Background: a round pod at the end of a drone's arm holds a motor controller. This lid keeps dust out and carries the lens of the navigation lamps, which shine up from the controller.

Requirements, from the pod's axis and the lid's underside, with x pointing away from the hub:
- Pod: 96 mm outside. Four M3 screws at 45° on an 86 mm circle, each over a 5 mm metal stop.
- Gasket: silicone, a 3.5 mm wide ring at the pod's edge. The lid must press it evenly.
- Lens: a hollow cap open at the bottom, 42 × 16 mm with round ends and a 1.6 mm wall. Its centre is at x = −31 mm and its long side lies across x. It is put in from above and must be sealed.
- Light needs a free way through the lid under the lens.
- The lid comes off for service with the lens in place.
- 1,200 a year.

A flat underside is what the gasket and the four stops need, so all the shape goes on top. The lid is milled from 6061-T6.

The rim is 2 mm thick where the 3.4 mm screw holes are. From 38 mm radius the top slopes up to a 5 mm crown at 26 mm. The crown stiffens the lid between its screws and gives the lens a deeper pocket.

That pocket is 42.3 × 16.3 mm, which leaves 0.15 mm all round for adhesive. Its floor is 1.2 mm above the underside, so it is 3.8 mm deep on the crown side. A 38 × 12 mm window passes the light. The ledge left round it is 2.15 mm wide and carries the whole 1.6 mm wall of the lens, so the bond seals on the rim as well as the sides. A shallow 30 mm dish is cut in the middle of the crown.

The part in build123d (millimetres):

```python
"""Pod lid."""

import math
from build123d import *

CLEAR = {3: 3.4, 4: 4.5, 5: 5.5}
POD_D = 96
LID_SCREW_R = 43
LID_T, CROWN_H, CROWN_FOOT_R, CROWN_TOP_R, DISH_D, DISH_DEPTH = 2, 5, 38, 26, 30, 1.5
LENS_X = -31
LENS_L = 42
LENS_W = 16
LENS_SEAT = 1.2
LENS_PLAY, LENS_LEDGE = 0.3, 2
DOWN = (Align.CENTER, Align.CENTER, Align.MAX)


def turned(x, y, angle):
    c, s = math.cos(math.radians(angle)), math.sin(math.radians(angle))
    return x * c - y * s, x * s + y * c


def circle_of(radius, count, start=0):
    return [turned(radius, 0, start + 360 * k / count) for k in range(count)]


LID_SCREWS = circle_of(LID_SCREW_R, 4, 45)


def spun(outline):
    """A body of revolution about z from its (radius, height) outline."""
    with BuildPart() as body:
        with BuildSketch(Plane.XZ):
            Polygon(*outline, align=None)
        revolve(axis=Axis.Z)
    return body.part


with BuildPart() as lid:
    add(spun([(0, 0), (POD_D / 2, 0), (POD_D / 2, LID_T), (CROWN_FOOT_R, LID_T), (CROWN_TOP_R, CROWN_H), (0, CROWN_H)]))
    with Locations((0, 0, CROWN_H)):
        Cylinder(DISH_D / 2, DISH_DEPTH, align=DOWN, mode=Mode.SUBTRACT)
    with BuildSketch(Plane.XY.offset(LENS_SEAT)):
        with Locations((LENS_X, 0)):
            SlotOverall(LENS_L + LENS_PLAY, LENS_W + LENS_PLAY, rotation=90)
    extrude(amount=CROWN_H, mode=Mode.SUBTRACT)
    with BuildSketch():
        with Locations((LENS_X, 0)):
            SlotOverall(LENS_L - 2 * LENS_LEDGE, LENS_W - 2 * LENS_LEDGE, rotation=90)
    extrude(amount=CROWN_H, mode=Mode.SUBTRACT)
    with Locations(*LID_SCREWS):
        Hole(CLEAR[3] / 2)

result = lid.part
```
